Needed: a loose distance piece that stops a gear from drifting along its shaft in a toy gearbox. When the gear sits against its thrust face, 2.1 mm remains between its hub (6 mm outside, bore flared to 4.6 mm) and the casing wall, which has a 4 mm hole for the shaft, a 3 mm hexagon, 3.46 mm across its corners. The moulded lengths in this stack may add up to 0.22 mm of error and the gear must never bind; the axial load is only the gear's own weight and light knocks, and 50,000 a year are required.

The length decides this part. At 1.8 mm it leaves 2.1 - 1.8 = 0.3 mm of end play, more than the 0.22 mm by which the stack can vary, so the gear stays free in the worst case.

The outside is 6 mm. That covers the 4 mm hole in the wall with a ring about 1 mm wide, and also bears on the hub outside its flared bore. The bush cannot slip into either.

The bore is 3.6 mm at its narrowest, clear of the shaft's corners, so the bush may turn or stand still.

It rubs lightly and dry, which suits acetal. It is moulded as a plain ring with a little draft inside and out.

The part in CadQuery (millimetres):

```python
"""Bush."""

from math import radians, tan
import cadquery as cq

DRAFT = 1
LEAN = tan(radians(DRAFT))
HEX_CLEAR = 3.6  # a round bore that clears its corners
MOTOR_ROOM, GEAR_ROOM = 7.6, 14.2
FINAL_HUB = 3.5
CROWN_LENGTH = 16.2
END_PLAY = 0.3
CROWN_END = GEAR_ROOM - FINAL_HUB
CROWN_HUB = CROWN_END - CROWN_LENGTH
BUSH_D, BUSH_LENGTH = 6, MOTOR_ROOM + CROWN_HUB - END_PLAY


def ring(d, bore, length):
    """A moulded distance ring, drafted outside and in."""
    lean = length * LEAN * 0.6
    return (
        cq.Workplane("XZ")
        .polyline([
            (bore / 2 + lean, 0),
            (d / 2, 0),
            (d / 2 - lean, length),
            (bore / 2, length),
        ])
        .close()
        .revolve(360, (0, 0), (0, 1))
    )


def make_bush():
    return ring(BUSH_D, HEX_CLEAR, BUSH_LENGTH)


result = make_bush()
```
